A spraying drone's hollow arm roots lie between two centre plates. This piece ties plates and root together; a few more stand free between the plates as spacers.

- The plates are 1.5 mm thick, with 4.5 mm holes, and their inner faces are 40 mm apart.
- The arm's root is 40 mm high with walls 1.5 to 2 mm thick, and must not be crushed when the plates are fastened.
- At full thrust each plate pushes sideways with 630 N at each fastening.
- Each plate must come off separately for repair.
- Room: 10 mm diameter at each place. The arm is drilled to suit.
- Dust and some damp.
- 36,000 a year.

If one long bolt ran through the root, its tension would squeeze the thin walls. A solid post as high as the root gives each plate its own metal face to be clamped against, and each plate its own screw.

It is turned from bright 6061 bar, faced to 40 mm and tapped M4 from both ends. An M4 screw carries 630 N at about 72 MPa in shear. The threads are 9 mm deep, which leaves 22 mm solid between them. A diameter of 8 mm leaves 2 mm of metal round the thread and stays inside the 10 mm allowed. A 0.3 mm chamfer at both ends leads the post into its hole. At this number the piece should need nothing but the lathe, so it has no flats and no flange.

The model, in build123d:

```python
"""Root post. Takes the screws' squeeze, so that the arm's root isn't crushed; six more stand free between the plates. M4 in both ends."""

from build123d import *

EDGE_BREAK = 0.3
ROOT_H = 40
POST_D = 8
POST_TAP = 9


def bores(places, d, depth):
    """Plain holes that go down from each place."""
    with BuildPart() as holes:
        with Locations(*places):
            Cylinder(d / 2, depth, align=HANGING)
    return holes.part


HANGING = (Align.CENTER, Align.CENTER, Align.MAX)
FLIP = Rot(180, 0, 0)

with BuildPart() as post:
    Cylinder(POST_D / 2, ROOT_H)
    chamfer(post.edges().filter_by(GeomType.CIRCLE), EDGE_BREAK)
    add(bores([Pos(0, 0, ROOT_H / 2), FLIP * Pos(0, 0, ROOT_H / 2)], 4, POST_TAP), mode=Mode.SUBTRACT)

result = post.part
```
